Sizes in mm; z = 0 at the end facing the cup, z toward the motor.

- Job: closes a blender cup, carries the blade shaft, stands in the motor's well (Ø113, floor at z 44). 100,000 a year; 100 g at most.
- Cup neck: right-hand thread, Ø105 at mid-length, pitch 4, narrowing 1° a side toward the rim.
- Gasket: back at z 22.5, free Ø92.2 to 105.3, to be gripped by 0.6 in width; a lip 2 thick on its inner side reaches to z 16.5; lifted out by finger.
- Steel bearing sleeve: Ø22, z 13 to 25.2, waisted.
- Bearing outer ring: Ø19, stopped at z 13, touched only outside Ø16; 170 N.
- Seal: Ø16, z 7.5 to 11.5, entered from the cup.
- Shaft: turns, Ø10 through the seal and at most that up to z 13; collar Ø13 on the cup side, up to z 6.
- Cover plate: Ø65.4, flange at z 26.3, dipping to 23.8; three 2.5 × 8 screws at radius 30.3.
- Blades: Ø66, up to z 7.8 at the tips, but only to z 4.8 within Ø22; floor 3 clear.
- Cup pressure 20 kPa; gasket thrust 200 N.

One piece has to be cup lid, bearing housing and foot, so I injection-mould it in food-grade PP, with walls near 2 mm.

The band round the neck is 3 mm thick because it takes the thread's outward push; at 112 mm it still enters the well. The thread is 1 mm deep, so it strips off a plain core, and its loaded flank is 25°.

The floor's food face lies at z 11.5, 3.7 mm from the blades. A tower rises from it with 2 mm of plastic round the sleeve, which is moulded in. Six ribs of 1.2 mm brace the tower and stop at z 22.5, under the plate's dip. A step between seal and bearings stops both.

The screw holes end 3 mm short of the food face, so they can't leak. The gasket's groove is 5.96 mm wide, with a 0.2 mm bead to hold the lip and a notch for a finger. Eight outside ribs give the hand a grip.

The model, in CadQuery:

```python
"""Body."""

from math import radians, tan
import cadquery as cq

BAND_R, BAND_TOP, MOUTH_ROUND = 56, 23, 1.2
SKIRT_R, SKIRT_FOOT, SKIRT_WALL, SKIRT_ROOT_R, HEIGHT = 53.8, 24.3, 1.7, 51.4, 44
WALL, DRAFT = 2, 1
LEDGE, CHANNEL_R, FLOOR = 24.5, 44.5, 13.5
RING_R, RING_TOP = 34.2, 27.5
RIBS, GRIP_W, GRIP_TOP, GRIP_ROUND, GRIP_BLEND = 8, 6, 42, 1.3, 0.5
GUSSET_R, GUSSET_TOP, RIB_T = 48.7, 31, 1.2
NOTCH_AT, NOTCH_R = 45, 9.7  # finger notch for lifting the gasket
MOUTH_R = 53  # takes a right-hand cup neck to no public standard: 105 x 4 at its middle turn, tapered like the bore
CUP_PITCH, CUP_TURNS, CUP_START, CUP_RUN_OUT = 4, 3, 4, 30
CUP_CREST, CUP_LOAD_FLANK, CUP_BACK_FLANK = 0.9, 25, 40  # buttress, so that the load hardly spreads the band
CUP_DEPTH = 1  # the most that strips off a core that does not unscrew
TOWER_RIBS, TOWER_RIB_TOP, BOSS_D, PILOT_D = 6, 22.5, 5.2, 2
SEAL_STEP, SEAL_STEP_HOLE, STEP_RELIEF = 1.2, 12, 0.3  # between seal and bearings; the cup's pressure seats the seal on it
GASKET_BEAD = 0.2  # ring on the groove's inner wall, behind which the gasket's lip lies
PLATE_R, PLATE_TOP = 32.7, 26.8
PLATE_T = 0.5
HUB_TOP = 26
PLATE_HOLE = 16.4  # bears on the outer ring only
SCREWS = 3
SCREW_AT = 30.3
SCREW_FIRST = 60
SCREW_D = 2.5
BEARING_D = 19
BEARING_W = 6
SEAT_D = BEARING_D + 0.01
SLEEVE_D, SLEEVE_GROOVE_D, SLEEVE_GROOVE_W = 22, 21.2, 2  # knurled, and moulded into the tower
SEAL_D = 16
SEAL_W = 4
SPACER_T = 0.5
LEAD_IN = 0.5
GASKET_LIP_H = 6
SLOPE = tan(radians(DRAFT))
GROOVE, GROOVE_R = LEDGE - WALL, CHANNEL_R + WALL
GROOVE_IN, GROOVE_OUT = GROOVE_R + 0.15, MOUTH_R - GROOVE * SLOPE
PLATE_SEAT = PLATE_TOP - PLATE_T
BEARING_TOP = HUB_TOP - PLATE_T
BEARING_SEAT = BEARING_TOP - 2 * BEARING_W - SPACER_T
TOWER_TOP = BEARING_TOP - 0.3
SLEEVE_H = TOWER_TOP - BEARING_SEAT
SEAL_SEAT = BEARING_SEAT - STEP_RELIEF - SEAL_STEP
NOSE = SEAL_SEAT - SEAL_W


def rounded(corners):
    """A sketch from corners (x, y) or (x, y, radius)."""
    points = [c[:2] for c in corners]
    face = cq.Sketch().polygon(points + points[:1])
    for x, y, radius in [c for c in corners if len(c) == 3]:
        face = face.reset().vertices(cq.selectors.NearestToPointSelector((x, y, 0))).fillet(radius)
    return face.reset()


def turned(corners):
    """A solid of revolution about z from corners (r, z) or (r, z, radius)."""
    return cq.Workplane("XZ").placeSketch(rounded(corners)).revolve(360, (0, 0, 0), (0, 1, 0))


def around(part, count, first=0):
    """Copies of a part, turned about z."""
    return cq.Workplane("XY").polarArray(0, first, 360, count).eachpoint(lambda loc: part.val().moved(loc))


def make_bearing_sleeve():
    """Gives the outer rings a true seat. Its outside is knurled, and drawn plain"""
    r, groove_r, low, high = SLEEVE_D / 2, SLEEVE_GROOVE_D / 2, (SLEEVE_H - SLEEVE_GROOVE_W) / 2, (SLEEVE_H + SLEEVE_GROOVE_W) / 2
    return turned([(SEAT_D / 2, 0), (r, 0), (r, low), (groove_r, low), (groove_r, high), (r, high), (r, SLEEVE_H),
                   (SEAT_D / 2 + 0.3, SLEEVE_H), (SEAT_D / 2, SLEEVE_H - LEAD_IN)])


def body_section():
    seal_r, tower_r, under = SEAL_D / 2, SLEEVE_D / 2 + WALL, FLOOR - WALL
    bead, bead_r = GROOVE - GASKET_LIP_H - 0.3, GROOVE_R + GASKET_BEAD
    return [
        (MOUTH_R, 0, 0.5), (BAND_R, 0, MOUTH_ROUND), (BAND_R - BAND_TOP * SLOPE, BAND_TOP, 0.8),  # band
        (SKIRT_R + (HEIGHT - SKIRT_FOOT) * SLOPE, SKIRT_FOOT, 0.5), (SKIRT_R, HEIGHT, 0.5),  # skirt
        (SKIRT_R - SKIRT_WALL, HEIGHT, 0.4), (SKIRT_ROOT_R, LEDGE, 1),
        (CHANNEL_R, LEDGE, 0.5), (CHANNEL_R - 0.7, FLOOR, 0.5),  # ledge and channel
        (RING_R + 0.3, FLOOR, 0.5), (RING_R, RING_TOP, 0.3),  # ring wall, rebated for the plate
        (PLATE_R + 0.3, RING_TOP), (PLATE_R + 0.25, PLATE_SEAT), (RING_R - WALL, PLATE_SEAT), (RING_R - WALL - 0.2, FLOOR, 0.5),
        (tower_r + 0.2, FLOOR, 0.5), (tower_r, TOWER_TOP),  # bearing tower
        (SEAT_D / 2, TOWER_TOP), (SEAT_D / 2, BEARING_SEAT),
        (PLATE_HOLE / 2 + STEP_RELIEF, BEARING_SEAT), (PLATE_HOLE / 2, BEARING_SEAT - STEP_RELIEF),  # step under the outer ring
        (SEAL_STEP_HOLE / 2 + 0.05, BEARING_SEAT - STEP_RELIEF), (SEAL_STEP_HOLE / 2, SEAL_SEAT),
        (seal_r - 0.03, SEAL_SEAT), (seal_r + 0.03, NOSE + LEAD_IN), (seal_r + 0.3, NOSE),  # seal seat, open to the rinsing water
        (seal_r + WALL + 0.3, NOSE, 1.2), (seal_r + WALL + 0.7, under, 1),
        (GROOVE_R - 0.6, under, 1.5), (GROOVE_R - 0.3, bead - 2), (bead_r, bead - 0.8), (bead_r, bead - 0.5), (GROOVE_R, bead),
        (GROOVE_IN, GROOVE), (GROOVE_OUT, GROOVE, 0.3),  # gasket groove
    ]


def grip_rib():
    """Carries the band's face on up the skirt."""
    foot = BAND_TOP - 1
    height = GRIP_TOP - foot
    low = (GRIP_W + 0.3) / 2
    high = low - height * tan(radians(DRAFT / 2))
    return (
        cq.Workplane("YZ")
        .polyline([(-low, 0), (low, 0), (high, height), (-high, height)])
        .close()
        .extrude(-WALL)
        .edges("(>X and (not <Z)) or (|X and >Z)")
        .fillet(GRIP_ROUND)
        .rotate((0, 0, 0), (0, 1, 0), -DRAFT)
        .translate((BAND_R - foot * SLOPE - 0.05, 0, foot))
    )


def thin_rib(r0, r1, z0, z1, nose=0):
    rib = cq.Workplane("XY", origin=((r0 + r1) / 2, 0, z0)).rect(r1 - r0, RIB_T).extrude(z1 - z0, taper=0.6)
    if nose:
        rib = rib.edges(">Z").edges("<X").fillet(nose)
    return rib


def cup_thread():
    """A buttress bead that winds up the drafted wall, and runs out into it at both ends."""
    load, back = (CUP_CREST / 2 + (CUP_DEPTH + 0.3) * tan(radians(flank)) for flank in (CUP_LOAD_FLANK, CUP_BACK_FLANK))
    bead = [(0.3, -back), (0.3, load), (-CUP_DEPTH, CUP_CREST / 2), (-CUP_DEPTH, -CUP_CREST / 2)]
    end = 360 * CUP_TURNS
    sections = []
    for angle in range(0, end + 1, 15):
        z = CUP_START + CUP_PITCH * angle / 360
        sunk = (CUP_DEPTH + 0.1) * max(0, 1 - min(angle, end - angle) / CUP_RUN_OUT) ** 2
        r = MOUTH_R - z * SLOPE + sunk
        section = cq.Wire.makePolygon([cq.Vector(r + x, 0, z + y) for x, y in bead], close=True)
        sections.append(section.moved(cq.Location((0, 0, 0), (0, 0, 1), angle + 20)))
    return cq.Workplane(obj=cq.Solid.makeLoft(sections))


def finger_notch(radius, out_to, base):
    dome = cq.Workplane("XZ", origin=(NOTCH_AT, 0, FLOOR - WALL - 0.3)).sphere(radius)
    return dome.intersect(cq.Workplane("XY", origin=(0, 0, base)).circle(out_to).extrude(HEIGHT))


def screw_boss():
    """Drafted, and run into the ring wall."""
    foot = FLOOR - 0.5

    def outline(r, z):
        return (
            cq.Workplane("XY", origin=(SCREW_AT, 0, z))
            .moveTo(0, -r)
            .lineTo(r, -r)
            .lineTo(r, r)
            .lineTo(0, r)
            .threePointArc((-r, 0), (0, -r))
            .close()
            .val()
        )

    foot_r = BOSS_D / 2 + (PLATE_SEAT - foot) * tan(radians(0.6))
    return cq.Workplane(obj=cq.Solid.makeLoft([outline(foot_r, foot), outline(BOSS_D / 2, PLATE_SEAT)], True))


def blend_grips(form, ribs):
    """The turned form with its grip ribs, rounded where they meet."""
    skins = [cq.Compound.makeCompound(part.faces().vals()) for part in (form, ribs)]

    def on_joint(edge):
        middle = cq.Vertex.makeVertex(*edge.positionAt(0.5).toTuple())
        return all(middle.distance(skin) < 0.005 for skin in skins)

    return form.union(ribs).edges().filter(on_joint).fillet(GRIP_BLEND)


def body_form():
    """The body without the sleeve's room."""
    pilot_hole = turned([(0, FLOOR + 1), (PILOT_D / 2 - 0.1, FLOOR + 1), (PILOT_D / 2 + 0.03, PLATE_SEAT - LEAD_IN), (SCREW_D / 2, PLATE_SEAT), (0, PLATE_SEAT)])
    inner = SCREW_AT - BOSS_D / 2
    boss_bevel = turned([(inner - 0.3, PLATE_SEAT - 0.9), (inner + 0.7, PLATE_SEAT + 0.1), (inner - 0.3, PLATE_SEAT + 0.1)])  # clears the plate's radius
    form = turned(body_section()).rotate((0, 0, 0), (0, 0, 1), -180 / RIBS)
    return (
        blend_grips(form, around(grip_rib(), RIBS))
        .union(around(thin_rib(GUSSET_R, SKIRT_R - 1, LEDGE - 0.5, GUSSET_TOP, nose=2), RIBS))
        .union(around(thin_rib(SLEEVE_D / 2 + 1, RING_R - 1, FLOOR - 0.5, TOWER_RIB_TOP), TOWER_RIBS))
        .union(thin_rib(RING_R - 1, CHANNEL_R + 1, FLOOR - 0.5, LEDGE - 0.5))  # web over the notch
        .union(finger_notch(NOTCH_R + WALL, CHANNEL_R + 1, FLOOR - 0.5))
        .cut(finger_notch(NOTCH_R, GROOVE_R + 1, NOSE))
        .union(around(screw_boss(), SCREWS, SCREW_FIRST))
        .cut(boss_bevel)
        .cut(around(pilot_hole.translate((SCREW_AT, 0, 0)), SCREWS, SCREW_FIRST))
        .union(cup_thread())
    )


result = (
    body_form()
    .cut(make_bearing_sleeve().translate((0, 0, BEARING_SEAT)))
    .cut(cq.Workplane("XY", origin=(0, 0, BEARING_SEAT)).circle(SEAT_D / 2 + 0.4).extrude(SLEEVE_H))
)
```
